- Job: the front wall of a welded pedestal that carries the beam of a take-out robot far out to one side of a moulding machine.
- Datum: middle of the foot's underside; x along the beam, z up.
- Below: a foot plate, x −180 to 180, top face at z = 18, 180 deep.
- Above: a top plate, x −230 to 780, underside at z = 296, also 180 deep. The beam is bolted on it as far out as x = 720.
- Behind: two upright cross webs at x = ±97 to ±105, and a sheet that closes the underside of the overhang.
- The wall's outer face is flush with the edges of foot and top.
- Load: about 1 kN m of bending just outside the foot, when the carriage hits its outer buffer.
- Indoors, dust and oil mist.
- 200 a year.

The wall has to join a short foot to a long top, and the bending is greatest just outside the foot. A flat plate on edge does this, so I laser-cut it from 8 mm S235, which welds well and needs no tool.

Its lower edge rises at 12° from the foot to the tip, so the depth follows the bending moment: about 168 mm where the throat's curve ends, 50 mm at the tip. At the throat the stress is 6 × 10⁶ / (8 × 168²) ≈ 27 MPa, without counting the top plate. Stiffness matters more than strength here.

The inside corner above the foot has a radius of 60, because that is where a sharp corner would gather stress. The outer lower corner has a radius of 14.

At the foot the plate ends at x = ±177, 3 mm inside the foot's ends, which leaves a ledge there. On the inner side the edge slopes straight from the foot to the top plate's end at −230.

The part in CadQuery (millimetres):

```python
"""Pedestal front, drawn lying flat: x along the beam from the foot's middle, y up from the foot's underside, z outward from the wall's inner face."""

import math
import cadquery as cq

FOOT_L = 360
FOOT_T = 18
BEAM_Z, TOP_T, TOP_X = 308, 12, (-230, 780)
TOP_Z = BEAM_Z - TOP_T
SIDE_T = 8
THROAT_R = 60
NOSE_R = 14
NOSE_Z = 246
BELLY_ANGLE = 12
BELLY_SET = 3


def belly_z(x):
    return NOSE_Z - (TOP_X[1] - x) * math.tan(math.radians(BELLY_ANGLE))


heel = FOOT_L / 2 - BELLY_SET
throat = (heel, belly_z(heel))
nose = (TOP_X[1], NOSE_Z)

side = (
    cq.Workplane("XY")
    .polyline([(-heel, FOOT_T), (heel, FOOT_T), throat, nose, (TOP_X[1], TOP_Z), (TOP_X[0], TOP_Z)])
    .close()
    .extrude(SIDE_T)
    .edges(cq.selectors.NearestToPointSelector((*throat, SIDE_T / 2)))
    .fillet(THROAT_R)
    .edges(cq.selectors.NearestToPointSelector((*nose, SIDE_T / 2)))
    .fillet(NOSE_R)
)

result = side
```
